A tension spring returns a foot lever, and its far end needs an anchor. The spring is 15 mm outside, of 1.25 mm wire, with a full loop at its end. It pulls with 8 N at rest and 18 N at full swing, and its direction turns by about 3° on the way.

The anchor point is an M3 screw in the base, standing in a 7 mm spacer that is 10 mm high, with a 7 mm washer on top. Measured from that screw, the back of the loop's wire must be held 7.75 mm toward the spring. The spring's axis is 10.4 mm above the base. The place is damp now and then, and the wire moves slightly in its seat at each stroke. 500 a year.

A flat link is enough: one hole for the screw, one for the wire. It is laser cut from 2 mm stainless 304, because a coating would wear through where the wire rubs. The load is tiny. At the spring hole, 18 N over 6 x 2 mm of metal is 1.5 MPa, so handling and hole edges set the size.

The link is 9 mm wide with round ends. The loop stands upright through it, so the width lies across the loop, and only the metal beyond the wire hole has to fit in the loop's 12.5 mm opening. The wire hole is 3 mm, so the curved 1.25 mm wire threads through by hand, and 3 mm of metal is left beyond it. The screw hole is 3.4 mm, with 4.3 mm between the two. Their centres are 7.5 mm apart, and the pull draws the wire to the spring's side of its hole, so the wire's back lies at 7.5 + 1.5 - 1.25 = 7.75 mm. Lying on the 10 mm spacer, the link is within a millimetre of the spring's axis, so the pull hardly twists it.

The model, in build123d:

```python
"""Spring lug. Reaches from its screw into the loop of the swing spring."""

from build123d import *

CLEAR = {2: 2.4, 3: 3.4, 4: 4.5}  # clearance holes by thread
HOOK_W = 9
LUG_PITCH = 7.5
LUG_T = 2
LUG_HOLE = 3

with BuildPart() as lug:
    with BuildSketch():
        SlotCenterPoint((LUG_PITCH / 2, 0), (LUG_PITCH, 0), HOOK_W)
        Circle(CLEAR[3] / 2, mode=Mode.SUBTRACT)
        with Locations((LUG_PITCH, 0)):
            Circle(LUG_HOLE / 2, mode=Mode.SUBTRACT)
    extrude(amount=LUG_T)

result = lug.part
```
